This part forms chin, screen face and top of the operator's head on a robot's column. 150 a year.

Zero is the middle of the column's top front edge. Seen from the side, the outer line rises 57.5 mm leaning 7° forward, then 191 mm leaning 21° back, then runs 45 mm level to the rear. Two steel cheeks close the sides. Their inner faces are 197 mm apart at zero height, widen evenly to 211 mm at 72 mm up, and stay so above.

It carries:

- a touch monitor, 0.6 kg: glass 208 × 140 mm, body behind it 196 × 128 mm, sealed by foam 5 mm wide under the glass's rim
- a flat loudspeaker, 96 × 24 mm, behind the chin
- two upright antennas with 6.35 mm threads, at least 150 mm apart

Someone may push on the screen with 400 N. It is used indoors, and everyone looks at it.

Chin, face and top could be three plates, but that puts two welds across the most visible surface. One strip of 1.5 mm DC01, laser-cut and bent twice, avoids them. The bends have an outside radius of 3 mm.

Its side edges follow the cheeks with a 0.15 mm gap for the weld. Along the face those two seams carry the 400 N: over 2 × 191 mm of 1.5 mm sheet, that is under 1 MPa in shear.

The screen opening is 197 × 129 mm, 0.5 mm larger than the monitor's body on each side. The glass then overlaps it by 5.5 mm all round, which backs the 5 mm foam. The opening's middle lies 83 mm up the face, so the glass starts 13 mm above the lower bend.

Two slots of 36 × 4 mm let the sound out through the chin. The antennas stand in 6.5 mm holes, 170 mm apart.

The model, in OpenSCAD:

```openscad
// Head front. Chin, screen face and top.

$fn = 96;

SIDES = [1, -1];  // left, right
COLUMN_T = 1.5;
HEAD_HALF = 107;
HEAD_NECK = 100;
HEAD_FLARE = 72;
HEAD_R = 3;
CHIN_TILT = 7;
CHIN_L = 57.5;
FACE_TILT = 21;
FACE_L = 191;
HEAD_TOP_D = 45;
CHIN = [-CHIN_L * sin(CHIN_TILT), CHIN_L * cos(CHIN_TILT)];
SCREEN_UP = 83;
VOICE_SLOT = [36, 4];
VOICE_X = 26;
VOICE_UP = 8;
ANTENNA_X = 85;
ANTENNA_Y = 92;
WELD_GAP = 0.15;
MONITOR = [196, 128, 22];
SMA_HOLE = 6.5;
BROW = CHIN + FACE_L * [sin(FACE_TILT), cos(FACE_TILT)];
HEAD_H = BROW[1];
CHIN_BEND = CHIN_TILT + FACE_TILT;
BROW_BEND = 90 - FACE_TILT;
CHIN_LEG = HEAD_R * tan(CHIN_BEND / 2);
BROW_LEG = HEAD_R * tan(BROW_BEND / 2);
BEND_STEPS = 24;
eps = 0.01;

// Unit vector to the left of a heading.
function left(heading) = [-sin(heading), cos(heading)];

function bend(centre, r, start, end) =
    [for (i = [0:BEND_STEPS]) centre + r * left(start + (end - start) * i / BEND_STEPS)];

// The side view's line from chin to top, so deep under the outer face.
function head_line(depth) =
    let (chin = 90 + CHIN_TILT,
         face = 90 - FACE_TILT,
         chin_centre = CHIN * (1 - CHIN_LEG / CHIN_L) - HEAD_R * left(chin),
         brow_centre = BROW + [BROW_LEG, -HEAD_R])
    concat([-depth * left(chin)],
           bend(chin_centre, HEAD_R - depth, chin, face),
           bend(brow_centre, HEAD_R - depth, face, 0),
           [BROW + [HEAD_TOP_D, -depth]]);

function reversed(points) = [for (i = [len(points) - 1:-1:0]) points[i]];

// The section of the bent sheet.
module band() {
    polygon(concat(head_line(0), reversed(head_line(COLUMN_T))));
}

// Seen from the front.
module between_cheeks() {
    inside = COLUMN_T + WELD_GAP;
    half = [[2 * HEAD_NECK - HEAD_HALF - inside, -HEAD_FLARE],
            [HEAD_HALF - inside, HEAD_FLARE],
            [HEAD_HALF - inside, 2 * HEAD_H]];
    polygon(concat(half, [for (p = reversed(half)) [-p[0], p[1]]]));
}

// Cuts a flat shape through the sheet, down from its outer face at z = 0.
module through_sheet() {
    translate([0, 0, -COLUMN_T - eps])
        linear_extrude(height = COLUMN_T + 2 * eps)
            children();
}

module rounded_rectangle(size, r) {
    offset(r = r)
        square([size[0] - 2 * r, size[1] - 2 * r], center = true);
}

module slot(size) {
    hull()
        for (s = SIDES)
            translate([s * (size[0] - size[1]) / 2, 0])
                circle(d = size[1]);
}

difference() {
    intersection() {
        rotate([90, 0, 90])
            linear_extrude(height = 2 * HEAD_HALF, center = true)
                band();
        rotate([90, 0, 0])
            linear_extrude(height = 2 * HEAD_H, center = true)
                between_cheeks();
    }

    // Screen
    translate([0, CHIN[0], CHIN[1]])
        rotate([90 - FACE_TILT, 0, 0])
            translate([0, SCREEN_UP, 0])
                through_sheet()
                    rounded_rectangle([MONITOR[0] + 1, MONITOR[1] + 1], 2);

    // Voice slots
    rotate([90 + CHIN_TILT, 0, 0])
        for (s = SIDES)
            translate([s * VOICE_X, VOICE_UP, 0])
                through_sheet()
                    slot(VOICE_SLOT);

    // Antennas
    for (s = SIDES)
        translate([s * ANTENNA_X, ANTENNA_Y, HEAD_H])
            through_sheet()
                circle(d = SMA_HOLE);
}
```
